Beside a block saw stands a small line laser that shows where the cut will fall. Two legs carry its table; please design the leg.

Take the middle of the foot plate's top face as the datum. The plate is 300 mm in x and 560 mm in y. The table's underside is 1,800 mm up, and measures 150 by 110 mm. Each leg's axis starts at y = 246 mm, or −246, and meets the table at y = 25 mm, or −25, with x = 0 throughout.

The laser weighs 0.6 kg. A 10 N push along x at the table should move it by no more than 2 mm. The stand is outdoors or in spray. We need 12 a year.

Over 1,800 mm of height the leg leans in by 246 − 25 = 221 mm, which is 7°. Both plates are level, so both ends need the same mitre, and the two cuts are parallel. The leg is 1,813.5 mm long on its axis.

Stiffness sets the section, as the load is tiny. A 33.7 × 3.2 mm S235 tube has I = 36,000 mm⁴. Two of them under 10 N bend by 10 × 1,813³ / (3 × 210,000 × 72,000) = 1.3 mm, inside the 2 mm allowed.

The tube also fits the table: its mitred end reaches from 8 to 42 mm in y, so the two legs don't touch, and there is room to weld round each. It is sawn to length and painted against the wet.

CAD program (FreeCAD, mm):

```python
"""Laser leg. Along z between two parallel mitres.

The origin is the middle of the lower mitre, at y = -246 from the brief's datum; z leans 7 degrees from upright, toward +y.
The other leg is the same, turned half round.
"""

import math
import FreeCAD as App
import Part
from FreeCAD import Vector

SMALL_PIPE = dict(d=33.7, wall=3.2)
LASER_HEIGHT = 1800
LASER_SPLAY = 7

length = LASER_HEIGHT / math.cos(math.radians(LASER_SPLAY))
radius = SMALL_PIPE["d"] / 2
start = Vector(0, 0, -10)
outer = Part.makeCylinder(radius, length + 20, start)
inner = Part.makeCylinder(radius - SMALL_PIPE["wall"], length + 20, start)
pipe = outer.cut(inner)

# The space between the two mitres, wider than the pipe
side = SMALL_PIPE["d"]
rise = side * math.tan(math.radians(LASER_SPLAY))
profile = Part.makePolygon([
    Vector(-side, -side, -rise),
    Vector(-side, side, rise),
    Vector(-side, side, length + rise),
    Vector(-side, -side, length - rise),
    Vector(-side, -side, -rise),
])
mitre = Part.Face(profile).extrude(Vector(2 * side, 0, 0))

result = pipe.common(mitre)
Part.show(result)
```
